In a vacuum slit unit, flat springs 6 mm wide and 0.2 mm thick carry the jaws, and at each of four places the end of a spring must be held along a straight line, so that it bends evenly over its width. The gripped end is 12 mm long, with two M3 × 30 screws 3 and 9 mm from the bending line; their heads are 5.5 mm across, and below the clamp they pass two springs and a 22 mm spacer before reaching threads in aluminium, where they need 6 mm. The nearby housing wall leaves 3 mm for the clamp under the heads, the unit runs at 10⁻⁶ mbar and bakes at 100 °C, and we need 240 clamps a year.

Screw heads alone would hold the spring along an arc. A 5.5 mm head stops 0.25 mm short of the bending line at the spring's centre, but about 1.9 mm short at 2.5 mm to the side. A flat plate with a straight end gives the spring one free length over its whole width.

It is cut by laser from 304 sheet, which needs no coating in vacuum. The outline matches the gripped area, 12 × 6 mm, with two 3.4 mm holes for the screws.

The thickness is 1.2 mm. The screws then keep 30 − 1.2 − 22.4 = 6.4 mm for their threads; a 2 mm plate would leave 5.6 mm, which is too little. The metal beside each hole is 1.3 mm wide, still more than the sheet's thickness, so it cuts cleanly.

CAD program (build123d, mm):

```python
"""Leaf clamp, for the end of a flat spring.

y = 0 is the middle of the spring's length, and the bending line is at y = LEAF_Y = 13.3; z = 0 is the face that lies on the spring.
"""

from build123d import *

CLEAR = {1.6: 2.1, 3: 3.4, 4: 4.5, 6: 7}  # clearance holes by thread size; the clamp's screws are M3
JAW_L = 26
STAGE_T = 6
STAGE_GAP = 0.3
LEAF_CLAMP_L = 12
LEAF_CLAMP_T = 1.2
LEAF_Y = JAW_L / 2 + STAGE_GAP
LEAF_END = LEAF_Y + LEAF_CLAMP_L
LEAF_SCREWS = [LEAF_Y + LEAF_CLAMP_L / 4, LEAF_END - LEAF_CLAMP_L / 4]
start = LEAF_Y
thickness = LEAF_CLAMP_T
holes = LEAF_SCREWS

with BuildPart() as strip:
    with BuildSketch():
        with Locations((0, (start + LEAF_END) / 2)):
            Rectangle(STAGE_T, LEAF_END - start)
        with Locations(*[(0, y) for y in holes]):
            Circle(CLEAR[3] / 2, mode=Mode.SUBTRACT)
    extrude(amount=thickness)

result = strip.part
```
